The body of a 12 V coreless micromotor, 30,000 a year, slides into a customer's 13 mm bore, takes two M1.6 screws 1.5 mm deep on a 10 mm circle, and returns the flux of a 9 mm magnet that stands inside a turning cup of 11 mm diameter. Measured back from the mounting face, a 6 mm ball bearing reaches from 1 mm in front to 2 mm, a 6.05 mm carrier spigot from there to its shoulder at 5 mm, the cup from 5.5 to 25.5 mm, and the plastic end cap's 12.9 mm flange begins at 35.3 mm, with a 12 mm step ahead of it and an 11.38 mm pilot land from 34.1 to 32.6 mm. The cap is turned for timing before it is fixed for good, and has four hollows in its step at 45° to the screws; the bearing passes on 9 N across and 10 N along the axis, in a dry cabinet.

The wall has to carry flux, so I take low-carbon steel C10C, turned from bar and nickel-plated against rust. The outside is 12.97 mm before plating. An 11.4 mm bore gives the cup 0.2 mm of air and leaves a 0.785 mm wall, which saturates beside the magnet; a thicker one would eat into the cup's air.

The front wall is 5 mm thick, enough for bearing and spigot in one 6.02 mm seat. There the bearing has 0.01 mm a side for a bond that does not squeeze its raceway, and the spigot has 0.03 mm of press. Seat and bore are cut from the rear in one chucking, so they run true to each other.

At the rear the wall thins to a rim 0.35 mm thick and 1.3 mm long. It leaves the cap free to turn, then is pushed 0.6 mm into the four hollows. A fine V-groove runs round its root.

CAD program (build123d, mm):

```python
"""Housing."""

import math
from build123d import *

BODY_D = 13
BODY_L = 36
SHELL_D = BODY_D - 0.03  # as turned; over its nickel it is 13 0/-0.05
BORE_D = 11.4
FRONT_WALL = 5
RIM_D = 12.9  # the thin rim that is staked
RIM_L = 1.3
RIM_BORE = 12.2
SEAM_AT = 1.4  # the fine line round the housing, at the rim's root
SEAM_DEPTH = 0.1
SEAM_ANGLE = 60
EDGE = 0.1
LEAD_IN = 0.3
MOUTH = 0.2  # lead-in of the bore, and of the cap's land that enters it
MOUNT_PCD = 10  # 13 mm motor flange: two M1.6 on a 10 circle, round a 6 pilot
MOUNT_D = 1.6
MOUNT_PITCH = 0.35
MOUNT_DEPTH = 1.5
MOUNT_DRILLED = 2.2
MOUNT_SINK = 1.7
DRILL_POINT = 140
DENTS = 4
DENT_R = 3
DENT_DEPTH = 0.6
DENT_L = 1.2
FRONT_BEARING_D = 6
FRONT_SEAT_D = FRONT_BEARING_D + 0.02  # reamed; the ring is bonded in, so that nothing squeezes its raceway
FLANGE_T = 0.7
HOUSING_L = BODY_L - FLANGE_T
RIM_WALL = (RIM_D - RIM_BORE) / 2
UP = (Align.CENTER, Align.CENTER, Align.MIN)


def polar(radius, angle):
    return Vector(radius, 0).rotate(Axis.Z, angle)


def dents(grow=0.0):
    """The stakes' cones, at 45° to the mounting holes, from the rim's edge at z = 0; grown by the rim's wall, they are its inside."""
    with BuildPart() as cones:
        with PolarLocations(RIM_D / 2 + DENT_R - DENT_DEPTH, DENTS, start_angle=180 / DENTS):
            Cone(DENT_R + grow, DENT_R + grow - DENT_DEPTH * RIM_L / DENT_L, RIM_L, align=UP)
    return cones.part


staked = True

seat = FRONT_SEAT_D / 2
with BuildPart() as housing:
    with BuildSketch(Plane.XZ):
        Polygon((seat + EDGE, 0), (seat, -EDGE), (seat, LEAD_IN - FRONT_WALL), (seat + LEAD_IN, -FRONT_WALL),
                (BORE_D / 2, -FRONT_WALL), (BORE_D / 2, RIM_L + MOUTH - HOUSING_L), (BORE_D / 2 + MOUTH, RIM_L - HOUSING_L),
                (SHELL_D / 2, RIM_L - HOUSING_L), (SHELL_D / 2, -EDGE), (SHELL_D / 2 - EDGE, 0), align=None)
    revolve(axis=Axis.Z)
    with BuildSketch(Plane.XZ):
        with Locations((SHELL_D / 2 - SEAM_DEPTH, SEAM_AT - HOUSING_L)):
            Polygon((0, 0), polar(1, -SEAM_ANGLE / 2), polar(1, SEAM_ANGLE / 2), align=None)
    revolve(axis=Axis.Z, mode=Mode.SUBTRACT)
    # the rim, pushed into the cap's scallops once the motor is closed
    with BuildPart(mode=Mode.PRIVATE) as rim_room:
        Cylinder(RIM_BORE / 2, RIM_L, align=UP)
        Cone(RIM_BORE / 2 + EDGE, RIM_BORE / 2, EDGE, align=UP)
        if staked:
            add(dents(RIM_WALL), mode=Mode.SUBTRACT)
    with Locations((0, 0, -HOUSING_L)):
        Cylinder(RIM_D / 2, RIM_L, align=UP)
        add(rim_room.part, mode=Mode.SUBTRACT)
        if staked:
            add(dents(), mode=Mode.SUBTRACT)
    # mounting holes
    core = (MOUNT_D - MOUNT_PITCH) / 2
    with PolarLocations(MOUNT_PCD / 2, 2):
        CounterSinkHole(MOUNT_D / 2, MOUNT_SINK / 2, MOUNT_DEPTH, 90)
        Hole(core, MOUNT_DRILLED)
        with Locations(Pos(0, 0, -MOUNT_DRILLED) * Rot(180, 0, 0)):
            Cone(core, 0, core / math.tan(math.radians(DRILL_POINT / 2)), align=UP, mode=Mode.SUBTRACT)

result = housing.part
```
